A welding robot stands on a pedestal, and this part is the column between its two steel plates. The foot plate is 400 mm square, with M16 anchors on a 355 mm square whose 30 mm washers must stay reachable. The top plate is 298 mm square, its underside 608 mm above the foot plate's upper face, and the robot is bolted to it on a 250 mm square. Both plates are welded on, and the top one must rest on the column along all four edges with room for a weld. In hard moves the robot tilts the column with up to 4 kN m and twists it with 1.5 kN m. The column may lean by no more than 0.3 mm per metre of height. It stands indoors among spatter; 400 are needed a year.

Stiffness and the plates decide this part, not strength. A stock square tube, 304.8 mm wide with a 6.35 mm wall, needs only a saw cut to 608 mm.

The top plate's edge lands on the wall all round and leaves a ledge of 3.4 mm for the fillet weld. The robot's bolts, 125 mm from the middle, lie inside the walls. The anchors' washers begin 162.5 mm from the middle, and the tube ends at 152.4.

With I = 1.10 x 10⁸ mm⁴, 4 kN m bends the tube with about 5.5 MPa. It leans by 4 x 10⁶ x 608 / (210,000 x 1.10 x 10⁸) = 0.0001, or 0.1 mm per metre. A 200 mm tube with the same wall would lean 3.7 times as far, over the limit, and the robot's bolts would fall outside it.

Mild steel welds readily. The upper outer edge is broken by 0.3 mm, and the post is painted after welding.

The model, in CadQuery:

```python
"""Pedestal post."""

import cadquery as cq

EDGE_BREAK = 0.3  # on the open cut edges of pieces too large to tumble
PLATE = 6.35
POST_SIDE = 304.8
POST_L = 608
POST_R = 12.7

bore = (
    cq.Workplane("XY")
    .rect(POST_SIDE - 2 * PLATE, POST_SIDE - 2 * PLATE)
    .extrude(POST_L)
    .edges("|Z")
    .fillet(POST_R - PLATE)
)

post = (
    cq.Workplane("XY")
    .rect(POST_SIDE, POST_SIDE)
    .extrude(POST_L)
    .edges("|Z")
    .fillet(POST_R)
    .faces(">Z")
    .edges()
    .chamfer(EDGE_BREAK)
    .cut(bore)
)

result = post
```
